Design the output member of a robot-joint reducer, 3,000 a year. From its output face (z = 0) backwards, it meets a link with a 110 mm spigot, 2.5 mm deep, and 21 M8 screws on a 182 mm circle, in three groups of seven, 10° apart; a 204 mm seal lip at z 9 to 16; and a main bearing, 180 x 225 x 22, from z 22.5. Three cranks at 53 mm radius have 47 x 14 bearing cups from z 26.5 and 77 mm gears at z 4.5 to 15, circlips to 16.2; a central 47 x 14 bearing starts at z 28. Midway between the cranks it must reach a rear flange at z 75, which has M12 screws at 68 mm radius, 9° either side, and a 10 mm dowel at 53. Two discs orbit by 2 mm from z 45.1; their windows are bounded by 17 mm arcs about the screw centres and a point at 49 mm radius. Round each crank, a 50 mm needle cage orbits with the front disc, from z 45.3. The rear flange returns 3,920 Nm in shock.

Three pillars have to bring the rear flange's torque through the moving discs, so I cast plate and pillars as one piece of ductile iron, in sand. Each pillar follows its window with 14 mm arcs. That leaves 3 mm all round, and 1 mm once the disc has orbited.

The roots see the highest stress, estimated at 292 MPa in shock against a yield of 320. They have a 4 mm radius, sunk 2 mm below the floor at z 45; standing on the floor, that radius would foul the front disc.

Three 88 mm pockets, 18 mm deep, take the gears and leave 1.8 mm behind their circlips. The bearing bores run through from the pocket floor, with grooves for retaining rings. The M8 threads are 14 mm deep. Six 15 mm wells open from the output face into the screw holes. Seats and bores are ground with the rear flange screwed and pinned on, so that each crank's two bearings line up.

CAD program (CadQuery, mm):

```python
"""Carrier."""

from math import cos, radians, sin
import cadquery as cq

CRANKS, CRANK_R = 3, 53
MESH_Z, MESH_W = 45, 30
MESH_BACK_Z = MESH_Z + MESH_W
PIN_RING_Z = MESH_Z - 0.5
CAGE_RELIEF = 4.5  # a chamfer that keeps the orbiting cages off the crank bores
MAIN_BORE = 180
MAIN_W = 22
MAIN_SHOULDER_D = 194
FRONT_MAIN_Z = PIN_RING_Z - MAIN_W
BORE_D = 47
TAPER_W = 17
MAIN_SEAT_D = MAIN_BORE + 0.025
WASHER_T = 1.5
FRONT_CUP_Z = MESH_Z - WASHER_T - TAPER_W
FRONT_BALL_Z = 28
RING_T, RING_GROOVE_D, RING_GROOVE_W = 1.75, 49.5, 1.85  # DIN 472, 47
FRONT_GROOVES_Z = [z - RING_T for z in (FRONT_BALL_Z, *CRANKS * [FRONT_CUP_Z])]  # the centre bore first, then those of the cranks
OUTPUT_D = 204
REGISTER_D, REGISTER_Z, RECESS_D, POCKET_D, FLOOR_Z = 110, 3, 100, 88, 18  # register H7
TAPS, TAP_R, TAP_STEP = 7, 91, 10
TAP_D, TAP_DRILL, TAP_MOUTH = 8, 6.8, 9  # M8
TAP_DEPTH, TAP_DRILL_DEPTH = 14, 18
WELL_D, SCREW_R, SCREW_ANGLE = 15, 68, 9
WELL_DEPTH = 42
SCREW_D = 12
SCREW_DRILL = 10.2
SCREW_THREAD = 22
DOWEL_D = 10
DOWEL_R = 53
DOWEL_FLOOR_Z = 55
PILLAR_R, PILLAR_WALL = 49, 14
ROOT_R, ROOT_DEPTH = 4, 2  # the round root of a pillar is sunk into the floor, so that the front disc clears it
CHAMFER, LEAD_IN = 0.5, 1.5


def polar(r, angle):
    return r * cos(radians(angle)), r * sin(radians(angle))


CRANK_ANGLES = [k * 360 / CRANKS for k in range(CRANKS)]
PILLAR_ANGLES = [a + 180 / CRANKS for a in CRANK_ANGLES]
CRANK_AT = [polar(CRANK_R, a) for a in CRANK_ANGLES]
BORE_AT = [(0, 0), *CRANK_AT]
DOWEL_AT = [polar(DOWEL_R, a) for a in PILLAR_ANGLES]
SCREW_AT = [polar(SCREW_R, a + side * SCREW_ANGLE) for a in PILLAR_ANGLES for side in (-1, 1)]
TAP_AT = [polar(TAP_R, a + (k - TAPS // 2) * TAP_STEP) for a in PILLAR_ANGLES for k in range(TAPS)]


def turned(*corners):
    """A body of revolution from (diameter, z) corners."""
    return (
        cq.Workplane("XZ")
        .polyline([(d / 2, z) for d, z in corners])
        .close()
        .revolve(360, (0, 0, 0), (0, 1, 0))
    )


def drilled(d, z0, z1, mouth=0):
    """The room of a hole from z0 to z1, with a 118 degree point and a chamfered mouth."""
    way = 1 if z1 > z0 else -1
    entry = [(mouth, z0), (d, z0 + way * (mouth - d) / 2)] if mouth else [(d, z0)]
    return turned((0, z0), *entry, (d, z1), (0, z1 + way * 0.3 * d))


def countersink(d, z, way, size=CHAMFER):
    """The room of a 45 degree chamfer at the mouth of a bore, which runs from z toward way."""
    return turned((0, z), (d + 2 * size, z), (d, z + way * size), (0, z + way * size))


def placed(body, points):
    """A copy of the body at each of the points."""
    shape = body.val()
    return cq.Workplane("XY").pushPoints(points).eachpoint(lambda loc: shape.moved(loc))


def pillar_corners(angle):
    return [polar(PILLAR_R, angle), polar(SCREW_R, angle - SCREW_ANGLE), polar(SCREW_R, angle + SCREW_ANGLE)]


def pillars(z, grown=0):
    """The outlines of the pillars at height z."""
    outlines = cq.Workplane("XY", origin=(0, 0, z))
    for angle in PILLAR_ANGLES:
        outlines = outlines.polyline(pillar_corners(angle)).close()
    return outlines.offset2D(PILLAR_WALL + grown, "arc")


def root_grooves():
    """The room of a ball that runs round each pillar."""
    room = cq.Workplane("XY")
    for path in pillars(MESH_Z - ROOT_DEPTH + ROOT_R, ROOT_R).vals():
        start = cq.Plane(path.positionAt(0), (0, 0, 1), path.tangentAt(0))
        room = room.add(cq.Workplane(start).circle(ROOT_R).sweep(path, transition="transformed"))
    return room


c = CHAMFER
carrier = turned(
    (REGISTER_D + 2 * c, 0), (OUTPUT_D - 2 * LEAD_IN, 0), (OUTPUT_D, LEAD_IN), (OUTPUT_D, FRONT_MAIN_Z - 2),
    (MAIN_SHOULDER_D, FRONT_MAIN_Z - 1), (MAIN_SHOULDER_D, FRONT_MAIN_Z), (MAIN_SEAT_D, FRONT_MAIN_Z),
    (MAIN_SEAT_D, MESH_Z - c), (MAIN_BORE - 2 * c, MESH_Z), (0, MESH_Z), (0, FLOOR_Z),
    (RECESS_D, FLOOR_Z), (RECESS_D, REGISTER_Z), (REGISTER_D, REGISTER_Z), (REGISTER_D, c))
carrier = (
    carrier
    .union(pillars(MESH_Z).extrude(MESH_W))
    .union(pillars(MESH_Z, ROOT_R / 2).extrude(ROOT_R - ROOT_DEPTH))
    .cut(root_grooves())
)

pockets = cq.Workplane("XY").pushPoints(CRANK_AT).circle(POCKET_D / 2).extrude(FLOOR_Z)
bore = turned((0, FLOOR_Z), (BORE_D + 2 * c, FLOOR_Z), (BORE_D, FLOOR_Z + c), (BORE_D, MESH_Z), (0, MESH_Z))
carrier = (
    carrier
    .cut(pockets)
    .cut(placed(countersink(BORE_D, MESH_Z, -1, CAGE_RELIEF), CRANK_AT))
    .cut(placed(bore, BORE_AT))
)
for (x, y), z in zip(BORE_AT, FRONT_GROOVES_Z):
    carrier = carrier.cut(cq.Workplane("XY", origin=(x, y, z)).circle(RING_GROOVE_D / 2).extrude(RING_GROOVE_W))

tap_threads = cq.Workplane("XY").pushPoints(TAP_AT).circle(TAP_D / 2).extrude(TAP_DEPTH)
carrier = carrier.cut(placed(drilled(TAP_DRILL, 0, TAP_DRILL_DEPTH, TAP_MOUTH), TAP_AT)).cut(tap_threads)

screw_threads = (
    cq.Workplane("XY", origin=(0, 0, MESH_BACK_Z - SCREW_THREAD))
    .pushPoints(SCREW_AT)
    .circle(SCREW_D / 2)
    .extrude(SCREW_THREAD)
)
carrier = (
    carrier
    .cut(placed(drilled(WELL_D, 0, WELL_DEPTH), SCREW_AT))
    .cut(placed(drilled(SCREW_DRILL, MESH_BACK_Z, WELL_DEPTH, SCREW_D + 2 * c), SCREW_AT))
    .cut(screw_threads)
    .cut(placed(drilled(DOWEL_D, MESH_BACK_Z, DOWEL_FLOOR_Z, DOWEL_D + 2 * c), DOWEL_AT))
)

result = carrier
```
